We need the ring that holds the fixed pins of a cycloidal gear stage. Measure z along the axis from the motor's flange face.

The ring fills z = 43 to 76. It holds 60 hardened pins, 3.990 to 4.000 in diameter and 31.8 long, evenly on a 115 circle from 0°. The pins are sorted in steps of 0.002, and all 60 in a ring are of one step. Discs turn inside, their tips sweeping 113.8. One neighbour has a bore of 139.98 from 43 to 45.9, the other a bore of 144.98 from 58 to 76; both must sit without play and true to the pins. Eight M6 bolts pass through on a 130 circle from 22.5°. Two 6 m6 dowels, at 3° and 183° on the same circle, stay fixed in this part and stand out 10 beyond z = 76.

At the 720 N m peak a pin presses with about 650 N. It yields only some 0.003 at rated load, so pitch errors go straight into overload. Greased inside, splashed outside. 2,000 a year.

Pitch decides the process. If a pin yields by 0.003, seats drilled one at a time to a few hundredths would leave single pins carrying several shares. I turn the ring from 42CrMo4, tempered to about 30 HRC so that it can still be cut, and broach all 60 seats in one pull. The pilots are ground afterwards, true to the seats within 0.025.

A seat is 4.004 across, and the ring's bore is 114.5. The bore lies 0.25 inside the pins' centres, so each seat closes just past half-round to a mouth of 3.96 and the pin can't fall out during assembly. The discs' tips still clear the bore by 0.35. A lead-in at z = 43 lets the pins enter.

Outside, a 140 pilot and a 145 body press 0.02 into the neighbours. The dowel holes are 0.02 under 6 and lie midway between two seats, where the wall is thickest. A shallow groove runs round the outside at 55.8.

The model, in FreeCAD:

```python
"""Ring housing."""

import math
import FreeCAD as App
import Part
from FreeCAD import Vector

TIGHT = 0.02  # the dowel holes are this much under their dowels, and the neighbours' bores under the ring's pilots
CLEAR = {3: 3.4, 4: 4.5, 5: 5.5, 6: 6.6, 8: 9}  # ISO 273
RING_D = 145
RING_Z = 46
RING_END_Z = 76
RING_SEAM_Z, RING_SEAM = 55.8, (1, 0.5, 0.2)  # a turned line round the outside: its middle; width, depth, broken edges
RING_PCD = 130
RING_BOLTS = 8
RING_BOLT = 6
RING_PILOT_D = 140
RING_DOWEL = (6, 20)
LOBES = 59
GRADE = 0.002  # the step from one grade to the next
PIN_PCD = 115
PIN_D = 4
PIN_PLAY = 2 * GRADE
RING_BORE = 114.5
STAGE_Z = 43
LEAD_IN = 0.3


def polar(radius, angle):
    return radius * math.cos(math.radians(angle)), radius * math.sin(math.radians(angle))


def pattern(diameter, count, start=0):
    return [polar(diameter / 2, start + 360 * k / count) for k in range(count)]


RING_HOLES = pattern(RING_PCD, RING_BOLTS, 180 / RING_BOLTS)
RING_DOWELS = pattern(RING_PCD, 2, 180 / (LOBES + 1))  # each between two pin seats
PIN_PLACES = pattern(PIN_PCD, LOBES + 1)


def chamfered(outline):
    """A turned outline with its chamfers worked in."""
    points = []
    for k, (d, z, *size) in enumerate(outline):
        if not size:
            points.append((d, z))
            continue
        for other in (outline[k - 1], outline[(k + 1) % len(outline)]):
            share = size[0] / math.hypot((other[0] - d) / 2, other[1] - z)
            points.append((d + (other[0] - d) * share, z + (other[1] - z) * share))
    return points


def half_section(outline):
    points = [Vector(d / 2, 0, z) for d, z in chamfered(outline)]
    return Part.Face(Part.makePolygon(points + points[:1]))


def clip_groove(d, root, start, end, *edge):
    return [(d, start, *edge), (root, start), (root, end), (d, end, *edge)]


def through_holes(diameter, points):
    return [Part.makeCylinder(diameter / 2, RING_END_Z - STAGE_Z + 2, Vector(x, y, STAGE_Z - 1)) for x, y in points]


SEAM_D, SEAM_FROM, SEAM_TO = RING_D - 2 * RING_SEAM[1], RING_SEAM_Z - RING_SEAM[0] / 2, RING_SEAM_Z + RING_SEAM[0] / 2
RING_HOUSING = [(RING_BORE, STAGE_Z), (RING_PILOT_D, STAGE_Z, 0.4), (RING_PILOT_D, RING_Z), (RING_D, RING_Z, 0.3), *clip_groove(RING_D, SEAM_D, SEAM_FROM, SEAM_TO, RING_SEAM[2]),
                (RING_D, RING_END_Z, 0.6), (RING_BORE, RING_END_Z)]

# Its steel is tempered to 30 HRC as sold; the seats close just over the pins, which lie in them along their whole length
ring = half_section(RING_HOUSING).revolve(Vector(0, 0, 0), Vector(0, 0, 1), 360)

seat_d = PIN_D + PIN_PLAY
sink_d = PIN_D + 2 * LEAD_IN
seat_end = RING_END_Z - STAGE_Z + 1
seat = half_section([(0, 0), (sink_d, 0), (seat_d, (sink_d - seat_d) / 2), (seat_d, seat_end), (0, seat_end)])
seat = seat.revolve(Vector(0, 0, 0), Vector(0, 0, 1), 360)

cutters = []
for x, y in PIN_PLACES:
    # the seam edge of each seat faces the open bore
    turn = App.Rotation(Vector(0, 0, 1), math.degrees(math.atan2(-y, -x)))
    cutters.append(seat.transformed(App.Placement(Vector(x, y, STAGE_Z), turn).toMatrix()))
cutters += through_holes(CLEAR[RING_BOLT], RING_HOLES)
cutters += through_holes(RING_DOWEL[0] - TIGHT, RING_DOWELS)

result = ring.cut(cutters).removeSplitter()
Part.show(result)
```
